This piece clamps the inner ring of a crossed roller bearing in a robot's joint. The ring sits on a 90 mm hub, and a shim of 90 by 98 mm lies on it, just proud of the hub's end face. Your piece bears on shim and hub face. On its other side stands the gear cup's boss, 64 mm across, which is drawn against the hub by eight M10 screws on 50 mm, the first at 22.5°. A 32 mm spigot on the hub passes through into the boss. Outside the boss the cup's thin diaphragm flexes 2.9 mm away from your piece and must never be touched. The housing's bore round it all is 107 mm. The joint passes 617 N m at its peak, through this stack, and the bearing sees up to 660 N m of tilt. The hub face can take more threads. It runs in grease. 600 a year.

The disc has two jobs: pass the cup's torque by friction, and press evenly on a shim far outside the cup's screws. It is turned from C45, which is about three times as stiff as aluminium at the same 7 mm, then drilled and blackened.

Eight M10 screws at about 50 kN give 8 × 50 × 0.15 × 25 mm = 1,500 N m of grip, against 617.

Those screws lie on 50 mm and the shim begins at 90, so the rim could bend away under tilt. Twelve M5 screws on 80 mm hold it there; tilt loads each by 4 × 660 / (12 × 0.08) = 2.8 kN. Their heads are sunk 3.5 mm and stand out 1.5, which leaves 1.4 mm to the diaphragm.

The outside is 98 mm, covering the shim and clearing the housing by 4.5 mm. The 32.1 mm bore slips over the spigot.

The part in build123d (millimetres):

```python
"""Large clamp disc."""

from collections import namedtuple
from dataclasses import dataclass
from math import cos, radians, sin
from build123d import *

CLEAR = {2: 2.4, 2.5: 2.9, 3: 3.4, 4: 4.5, 5: 5.5, 6: 6.6, 8: 9, 10: 11}
BEARING_W = 7
SPRING_T = 2  # working height of the wave washer, which is 3.8 high when free and solid at 0.6
PILOT_L = 3.5
PILOT_PLAY = 0.04
ROLLER_W, ROLLER_LAND = 13, 4  # crossed roller bearing: width, and what its shoulders cover
RETAINER_T = 6.5
DISC_T = 7
SHIM_ROOM = 0.5
RIM_SCREW_PCD, RIM_SCREW_SUNK = 80, 3.5  # twelve M5 hold the large clamp disc beside the ring
CUP_RING_R = 2
CUP_RING_INSET = 0.5
CAM_FOOT = 6.5
BRAKE_HUB_L = 9.5
GUARD_SUNK = 1.5
CODE_L = 6.5
PLATE_T = 2
BOARD_POST = 10
LEG_STEP = 2


@dataclass(frozen=True)
class Drive:
    """One size of cartridge, with a hat-type gear unit. Its z runs from the seam toward the driven link; its leads leave at +x."""
    size: int
    ratio: int
    gear_d: float
    spline_d: float  # the output
    ring_pcd: float
    spline_pcd: float
    ring_l: float
    spline_l: float
    ring_m: float  # threads of the fixed and the turning bolt circle
    m: float
    top: float  # under the heads of the fixed screws
    flange_t: float
    link_t: float
    carrier_t: float
    carrier_d: float
    throat_d: float  # the casting's bore behind the seat
    stator_d: float
    gap_d: float
    stack: float
    coil: float
    shaft_d: float
    shaft_bore: float
    tube_d: float
    tube_bore: float
    tube_seat: float  # outside of the tube's bearing and seal
    bearing_d: float
    brake_d: float
    brake_l: float
    code_d: float  # encoder rings
    board_d: float
    lengths: tuple  # screws: gear, link, output, brake

    cup = False
    bottom = property(lambda s: s.top - s.ring_l)
    seat = property(lambda s: s.bottom - s.carrier_t)
    throat = property(lambda s: s.seat - 3 * s.ring_m - 3)
    spline_top = property(lambda s: s.top + s.spline_l)
    face = property(lambda s: s.spline_top + s.flange_t)
    link_back = property(lambda s: s.face + s.link_t)
    pin_depth = property(lambda s: min(s.flange_t - 3 * s.cup, 7))  # the dowel stands on the gear, or in a blind hole
    link_bore = property(lambda s: s.spline_pcd - 3 * s.m - 3)
    flex_d = property(lambda s: round(2.54 * s.size))
    register = property(lambda s: s.spline_d)  # the gear's ground bore, which centres the motor
    hub_end = property(lambda s: s.spline_top - 4)
    tube_top = property(lambda s: s.face - GUARD_SUNK - 1)
    front_bearing = property(lambda s: s.bottom - 2.5)
    shoulder = property(lambda s: s.front_bearing - BEARING_W)
    snap_d = property(lambda s: s.bearing_d + (1.5 if s.bearing_d > 50 else 1.2))
    wall = property(lambda s: s.shoulder - 2)
    stack_top = property(lambda s: s.wall - 1 - s.coil)
    coil_end = property(lambda s: s.stack_top - s.stack - s.coil)
    rear_bearing = property(lambda s: s.coil_end - 1)
    carrier_end = property(lambda s: s.rear_bearing - PILOT_L)
    back = property(lambda s: s.rear_bearing - BEARING_W - SPRING_T - 1.5)
    leg_l = property(lambda s: s.brake_l + 7)
    leg_foot = property(lambda s: s.back + LEG_STEP)
    leg_bore = property(lambda s: s.brake_d + 1)
    plate = property(lambda s: s.back - s.leg_l)
    plate_d = property(lambda s: max(s.board_d, s.brake_d + 18))
    brake_hub = property(lambda s: s.rear_bearing - BEARING_W - BRAKE_HUB_L)
    board = property(lambda s: s.plate - PLATE_T - BOARD_POST)
    tube_end = property(lambda s: s.plate - PLATE_T - CODE_L)
    stub_d = property(lambda s: s.shaft_d - 1)
    cam_hub = property(lambda s: s.shaft_d + 5)
    tube_seal_w = property(lambda s: 4 if s.tube_d > 20 else 3)
    cam_top = property(lambda s: s.hub_end - 2)
    cam_bottom = property(lambda s: s.top - 6)
    cam_knee = property(lambda s: s.front_bearing + CAM_FOOT)
    shield_pcd = property(lambda s: (s.carrier_d + s.stator_d) / 2)
    post_pcd = property(lambda s: s.board_d - 8)
    brake_pcd = property(lambda s: s.brake_d - 8)
    play = property(lambda s: PILOT_PLAY * (2 if s.size > 20 else 1))
    lead_r = property(lambda s: s.stator_d / 2 - 2)


@dataclass(frozen=True)
class CupDrive(Drive):
    """A cartridge with a cup-type gear set, which is slimmer for its torque. The cup is the output, on a bearing of its own."""
    set_l: float
    rim_l: float  # the circular spline and its pilot
    rim_pilot: float
    boss_d: float  # the cup's boss
    boss_bore: float
    boss_t: float
    boss_pcd: float
    boss_m: float
    roller_bore: float
    roller_d: float

    cup = True
    rim_top = property(lambda s: s.bottom + s.rim_l)
    boss_top = property(lambda s: s.bottom + s.set_l)
    cup_floor = property(lambda s: s.boss_top - s.boss_t)
    cup_ring_d = property(lambda s: s.boss_d + 2 * (CUP_RING_R - CUP_RING_INSET))
    register = property(lambda s: s.flex_d + 4)
    hub_end = property(lambda s: s.boss_top - 3)
    hub_face = property(lambda s: s.boss_top + DISC_T)
    roller = property(lambda s: s.hub_face + SHIM_ROOM)
    housing_top = property(lambda s: s.top - RETAINER_T)
    roller_top = property(lambda s: s.roller + ROLLER_W)
    retainer_foot = property(lambda s: s.roller_top + SHIM_ROOM)
    cam_top = property(lambda s: s.rim_top - 2)
    cam_bottom = property(lambda s: s.bottom + 5)


LARGE = CupDrive(size=40, ratio=120, gear_d=135, spline_d=108, ring_pcd=124, spline_pcd=88, ring_l=84, spline_l=1, ring_m=6, m=6, top=60,
                 flange_t=10, link_t=9, carrier_t=7, carrier_d=107, throat_d=109, stator_d=94, gap_d=62, stack=32, coil=6,
                 shaft_d=40, shaft_bore=30, tube_d=25, tube_bore=22, tube_seat=32, bearing_d=52, brake_d=74, brake_l=23, code_d=52, board_d=90, lengths=(100, 16, 30, 25),
                 set_l=53, rim_l=25, rim_pilot=110, boss_d=64, boss_bore=32, boss_t=4, boss_pcd=50, boss_m=10, roller_bore=90, roller_d=115)  # its circular spline is drilled to order


def polar(r, angle, centre=(0, 0)):
    return centre[0] + r * cos(radians(angle)), centre[1] + r * sin(radians(angle))


def circle_of(pcd, count, start=0):
    return [polar(pcd / 2, start + 360 * k / count) for k in range(count)]


Holes = namedtuple("Holes", "plane points d depth thread pitch sink sink_depth ream", defaults=(0, 0, 0, 0, False))
DOWN = (Align.CENTER, Align.CENTER, Align.MAX)


def below(z):
    """A face at z that looks down; its y is the piece's -y."""
    return Plane((0, 0, z), (1, 0, 0), (0, 0, -1))


def drill(*groups):
    """Cuts groups of holes into the part in hand."""
    for g in groups:
        with Locations(g.plane), Locations(*g.points):
            Cylinder(g.d / 2, g.thread or g.depth, align=DOWN, mode=Mode.SUBTRACT)
            if g.depth > g.thread > 0:
                Cylinder((g.d - g.pitch) / 2, g.depth, align=DOWN, mode=Mode.SUBTRACT)
            if g.sink:
                Cylinder(g.sink / 2, g.sink_depth, align=DOWN, mode=Mode.SUBTRACT)


def turned(profile, on=Plane.XY, mode=Mode.ADD):
    """Revolves a profile of (diameter, z) about the plane's normal."""
    with BuildSketch(Plane(on.origin, on.x_dir, -on.y_dir)) as section:
        with BuildLine():
            Polyline([(d / 2, z) for d, z in profile], close=True)
        make_face()
    revolve(section.sketch, Axis(on.origin, on.z_dir), mode=mode)


Turning = namedtuple("Turning", "top_outside top_bore bottom_outside bottom_bore")


def lathe_part(t):
    points = t.top_outside + t.bottom_outside[::-1] + t.bottom_bore + t.top_bore[::-1]
    turned([p for p, q in zip(points, points[1:] + points[:1]) if p != q])


def nose(d, z, way, c=0.5):
    """A chamfered outside corner; way is -1 if the metal lies below z."""
    return [(d - 2 * c, z), (d, z + way * c)]


def mouth(d, z, way, c=0.5):
    """The chamfered mouth of a bore."""
    return [(d + 2 * c, z), (d, z + way * c)]


def boss_points(s):
    return circle_of(s.boss_pcd, 8, 22.5)


def rim_screw_points(s):
    return circle_of(RIM_SCREW_PCD, 12) if s is LARGE else []


def disc_turning(s):
    out, bore = s.roller_bore + 2 * ROLLER_LAND, s.boss_bore + 0.1
    return Turning(nose(out, s.hub_face, -1, 0.3) + [(out, s.boss_top)], mouth(bore, s.hub_face, -1) + [(bore, s.boss_top)], [], [])


def disc_holes(s):
    rim = [Holes(below(s.boss_top), rim_screw_points(s), CLEAR[5], DISC_T, sink=9.5, sink_depth=RIM_SCREW_SUNK)] if s is LARGE else []
    return [Holes(below(s.boss_top), boss_points(s), CLEAR[s.boss_m], DISC_T), *rim]


s = LARGE

with BuildPart() as disc:
    lathe_part(disc_turning(s))
    drill(*disc_holes(s))

result = disc.part
```
